A spring balancer on a robot's shoulder pulls through one rod. It slides 242 mm, millions of times, at up to 0.35 m/s, in a workshop with cardboard dust.

- Rear: a piston slides onto the rod. It has a 50 mm socket with a 25 mm hole through its 22 mm floor, and an M24 × 2 nut 21.5 high holds it from behind.
- Front: a cast eye with an M24 × 2 thread, 36 deep. Its face lies 490 mm ahead of the piston's floor.
- Between them the rod runs in two sintered bronze bushes of 50 mm bore and through a wiper.
- The pull varies between 13.5 and 36 kN.
- A jack screw pushes on the rear end during assembly and repair, and holds the springs.

Quantity: 1,000 a year.

The pull alone would allow a thin rod, but the bushes set 50 mm, where 36 kN gives only 18 MPa. The ends are what matters. At the 21 mm relief behind each thread the stress is 36,000 / 346 = 104 MPa, and it swings with every stroke. I therefore use 42CrMo4.

The rod is turned from bright bar, 570 mm long overall. The middle 490 mm is hard-chromed and then ground to 49.94, because it rubs on bronze and meets dust at the wiper.

Each end steps down to M24 × 2. The two shoulders seat squarely on the piston's floor and on the eye's face, so tightening fixes the distance between them. Behind the rear shoulder a plain 24 mm length passes through the piston's floor, and the thread starts beyond it, under the nut. Chamfers of 1.5 mm lead the rod into bushes and wiper.

A hexagon socket in the rear end, 12 across flats and 12 deep, holds the rod for tightening. To keep the shoulder seated at 36 kN, the eye needs at least 0.2 × 0.024 × 36,000 = 173 N m, and a rod that is round from end to end would have only its chrome to grip. In a 12 mm key this torque makes 173,000 / 326 = 530 MPa of shear, which hardened key steel bears. The socket's pilot hole ends 9 mm short of the relief, so it doesn't weaken it. The jack screw covers that end while the eye goes on, so I ask its designer for a 15 mm bore, through which a long key holds the rod. It then presses on a ring of 21 mm outside and 15 mm inside, 170 mm², with 13,500 / 170 = 79 MPa, which the rod bears.

The model, in build123d:

```python
"""Drawbar."""

import math
from collections import namedtuple
from build123d import *

X, Y, Z = Vector(1, 0, 0), Vector(0, 1, 0), Vector(0, 0, 1)
STOCK = 3  # on cast faces that are machined
SLIP = 0.06
ROD_D = 50
ROD_THREAD = 24
ROD_LENGTH = 490
PISTON_T = 22
DRAWBAR_KEY = (12, 12)  # hexagon socket in the rear end, to hold the rod while the eye is tightened: across flats, depth
Bore = namedtuple("Bore", "at d depth lead above", defaults=(0, 0, STOCK + 1))  # depth 0: a round face
Flat = namedtuple("Flat", "at length width above", defaults=(STOCK + 1,))
Drill = namedtuple("Drill", "at d depth tap tap_depth pitch ream sink", defaults=(0, 0, 0, False, 0))
Lead = namedtuple("Lead", "at d lead")  # the chamfer of a bore that is cut from its other end
Groove = namedtuple("Groove", "at d width inner", defaults=(0,))  # in a bore's wall, below its seat; with an inner diameter, in a face
CUT = Mode.SUBTRACT
WAYS = {"x": X, "y": Y, "z": Z}


def polar(r, angle, centre=(0, 0)):
    return centre[0] + r * math.cos(math.radians(angle)), centre[1] + r * math.sin(math.radians(angle))


def spot(axis, uv, level):
    """The point at that level on an axis; uv are the other two coordinates, in the order x, y, z."""
    u, v = uv[:2]
    return Vector({"x": (level, u, v), "y": (u, level, v), "z": (u, v, level)}[axis])


def rounded(corners):
    """A closed outline as (start, middle of the arc or None, end), with its corners rounded or chamfered."""
    turns = []
    for before, corner, after in zip([corners[-1], *corners], corners, [*corners[1:], corners[0]]):
        p, edge = Vector(corner[:2]), corner[2] if len(corner) > 2 else 0
        a, b = (Vector(before[:2]) - p).normalized(), (Vector(after[:2]) - p).normalized()
        half = math.radians(a.get_angle(b)) / 2
        back = edge / math.tan(half) if edge > 0 else -edge
        turns.append((p + a * back, p + (a + b).normalized() * (edge / math.sin(half) - edge) if edge > 0 else None, p + b * back))
    return linked(turns)


def linked(turns):
    path = []
    for turn, following in zip(turns, [*turns[1:], turns[0]]):
        path += [tuple(turn), (turn[2], None, following[0])]
    return [tuple(p and (p.X, p.Y) for p in leg) for leg in path if (leg[0] - leg[2]).length > 1e-6]


def legs_of(outline):
    return outline if isinstance(outline[0][0], tuple) else rounded(outline)


def sketch(outline, place):
    """The face inside an outline; place turns its (u, v) into a point."""
    return Face(Wire([Edge.make_three_point_arc(place(a), place(m), place(b)) if m else Edge.make_line(place(a), place(b)) for a, m, b in legs_of(outline)]))


def section(axis, level, outline):
    return sketch(outline, lambda p: spot(axis, p, level))


def turned(axis, profile, centre=(0, 0), mode=Mode.ADD):
    """Revolves a profile of (radius, level) about an axis through the centre."""
    revolve(sketch(profile, lambda p: spot(axis, (centre[0], centre[1] - p[0]), p[1])), Axis(spot(axis, centre, 0), WAYS[axis]), mode=mode)


def band(inner, outer, z0, z1, edge=0):
    return [(inner, z0, edge if inner else 0), (outer, z0, edge), (outer, z1, edge), (inner, z1, edge if inner else 0)]


def cutter(cut):
    """The room that a cut clears."""
    if isinstance(cut, Flat):
        return Solid.make_box(cut.length, cut.width, cut.above).moved(cut.at.location * Pos(-cut.length / 2, -cut.width / 2))
    r = cut.d / 2
    if isinstance(cut, Bore):
        mouth = [(r, -cut.lead), (r + cut.lead, 0)] if cut.lead else []
        profile = [(0, -cut.depth), (r, -cut.depth), *mouth, (r + cut.lead, cut.above), (0, cut.above)]
    elif isinstance(cut, Lead):
        profile = [(0, -cut.lead - 1), (r - 1, -cut.lead - 1), (r + cut.lead, 0), (0, 0)]
    elif isinstance(cut, Groove):
        profile = band(cut.inner / 2, r, -cut.width, 0)
    else:
        thread = [(r, -cut.tap_depth), (cut.tap / 2, -cut.tap_depth)] if cut.tap else []
        countersink = [(r, r - cut.sink / 2), (cut.sink / 2, 0)] if cut.sink else []
        profile = [(0, -cut.depth - r / math.tan(math.radians(59))), (r, -cut.depth), *thread, *countersink, (max(cut.d, cut.tap, cut.sink) / 2, 1), (0, 1)]
    return Solid.revolve(section("y", 0, profile), 360, Axis.Z).moved(cut.at.location)


def machine(cuts):
    """Faces first, then bores, then holes."""
    for kind in (Flat, Bore, Lead, Groove, Drill):
        if tools := [cutter(cut) for cut in cuts if isinstance(cut, kind)]:
            add(tools, mode=CUT)


def tip_radius(gear):
    return gear.module * (gear.teeth / 2 + 1 + gear.shift)


def cut_teeth(gear):
    """Cuts the gaps of an involute gear, 20 degrees; a tooth points along x."""
    pressure, pitch, tip = math.radians(20), gear.module * gear.teeth / 2, tip_radius(gear)
    base, root = pitch * math.cos(pressure), tip - 2.25 * gear.module
    thick = gear.module * (math.pi / 2 + 2 * gear.shift * math.tan(pressure)) - gear.backlash
    involute = lambda angle: math.tan(angle) - angle
    half = lambda r: math.degrees(thick / 2 / pitch + involute(pressure) - involute(math.acos(min(base / r, 1))))
    foot, legs = max(base, root), []
    radii = (foot, (2 * foot + tip) / 3, tip + 0.1)
    for k in range(gear.teeth):
        rising, falling = ([Vector(polar(r, 360 * k / gear.teeth + side * half(r))) for r in (root, *radii)] for side in (-1, 1))
        legs += [(rising[0], None, rising[1]), rising[1:], falling[:0:-1], (falling[1], None, falling[0])]
    teeth = section("z", gear.z0, linked(legs))
    extrude(Face(Wire.make_circle(tip + 2, Plane.XY.offset(gear.z0)), [teeth.outer_wire()]), gear.z1 - gear.z0, dir=Z, mode=CUT)


def solid(outside):
    return [*outside, (0, outside[-1][1]), (0, outside[0][1])]


def groove(r, floor, z0, z1):
    return [(r, z0), (floor, z0), (floor, z1), (r, z1)]


ROD_R, THREAD_R, RELIEF_R = (ROD_D - SLIP) / 2, ROD_THREAD / 2, ROD_THREAD / 2 - 1.5
DRAWBAR_THREADS = [(-PISTON_T - 28, -PISTON_T), (ROD_LENGTH + 30, ROD_LENGTH + 5)]
DRAWBAR_PROFILE = solid([(THREAD_R, DRAWBAR_THREADS[0][0], -1.5), *groove(THREAD_R, RELIEF_R, -PISTON_T, 5 - PISTON_T), (THREAD_R, 0), (ROD_R, 0, -1.5), (ROD_R, ROD_LENGTH, -1.5),
                         (RELIEF_R, ROD_LENGTH), (RELIEF_R, ROD_LENGTH + 5), (THREAD_R, ROD_LENGTH + 5), (THREAD_R, DRAWBAR_THREADS[1][0], -1.5)])
DRAWBAR_CUTS = [Drill(Plane((0, 0, DRAWBAR_THREADS[0][0]), x_dir=X, z_dir=-Z), DRAWBAR_KEY[0] + 0.2, DRAWBAR_KEY[1] + 3)]  # the socket's pilot hole
profile = DRAWBAR_PROFILE
cuts = DRAWBAR_CUTS
gear = None

with BuildPart() as piece:
    turned("z", profile)
    if gear:
        cut_teeth(gear)
    machine(cuts)
    flats, depth = DRAWBAR_KEY
    extrude(section("z", DRAWBAR_THREADS[0][0], [polar(flats / math.sqrt(3), 60 * k) for k in range(6)]), depth, dir=Z, mode=CUT)

result = piece.part
```
